- The large gear that turns a robot's spray head from side to side through a slipping clutch.
- It runs free on a 20 mm stainless spindle, which is the datum axis.
- Pinion: module 1, 32 teeth, 20 degree pressure angle, 8 mm wide, 48 mm from the spindle's axis.
- A friction lining, 20.2 mm inside and 44 outside, lies on each face. Springs press the stack together with 325 N.
- The clutch slips at 3 N m; the gear then turns on the spindle.
- Motion: 60 degrees each way at 30 degrees a second, inside a dry hull.
- Quantity: 200 a year.

The centre distance settles the tooth count: 48 mm at module 1 needs 96 teeth in all, so this wheel has 64 and turns at half the pinion's speed.

The highest tooth load is the clutch's limit, 3 N m at a radius of 32 mm, or 94 N. Over 8 mm of width that bends the teeth with about 28 MPa, which brass carries easily. Brass also runs on the stainless spindle without seizing when the clutch slips; a stainless wheel could gall there.

The blank is turned and then hobbed on its own bore, so the teeth run true to the spindle. The bore is 20.06 mm, a close running fit, with 0.5 mm chamfers. Both faces stay flat and plain, without hub or recess, because the linings need them out to 44 mm. The teeth are cut 0.08 mm thin for backlash.

The part in CadQuery (millimetres):

```python
"""Pan wheel."""

import cadquery as cq
from math import atan2, cos, degrees, pi, radians, sin, sqrt

EDGE = 0.5  # lead-in chamfers
MODULE = 1
PAN_TEETH = 64
GEAR_W = 8
BACKLASH = 0.08
SPINDLE_D = 20


def polar(r, angle, about=(0, 0)):
    return about[0] + r * cos(radians(angle)), about[1] + r * sin(radians(angle))


def gear_outline(teeth):
    """Involute teeth of 20 degrees, the first on +x."""
    r = MODULE * teeth / 2
    base, root, tip = r * cos(radians(20)), r - 1.25 * MODULE, r + MODULE
    involute = lambda at: (roll := sqrt(max((at / base) ** 2 - 1, 0))) - atan2(roll, 1)
    half = lambda at: degrees((pi * MODULE - 2 * BACKLASH) / 4 / r + involute(r) - involute(at))
    outline = cq.Workplane("XY").moveTo(*polar(root, -half(root)))
    for k in range(teeth):
        mid, step = k * 360 / teeth, 360 / teeth
        outline = (
            outline
            .threePointArc(polar(r, mid - half(r)), polar(tip, mid - half(tip)))
            .threePointArc(polar(tip, mid), polar(tip, mid + half(tip)))
            .threePointArc(polar(r, mid + half(r)), polar(root, mid + half(root)))
            .threePointArc(polar(root, mid + step / 2), polar(root, mid + step - half(root)))
        )
    return outline.close()


wheel = (
    gear_outline(PAN_TEETH)
    .extrude(GEAR_W)
    .faces(">Z")
    .workplane(origin=(0, 0, GEAR_W))
    .hole(SPINDLE_D + 2 * 0.03)
    .edges(cq.selectors.BoxSelector((-1, -1, -1), (1, 1, GEAR_W + 1)))
    .chamfer(EDGE)
)

result = wheel
```
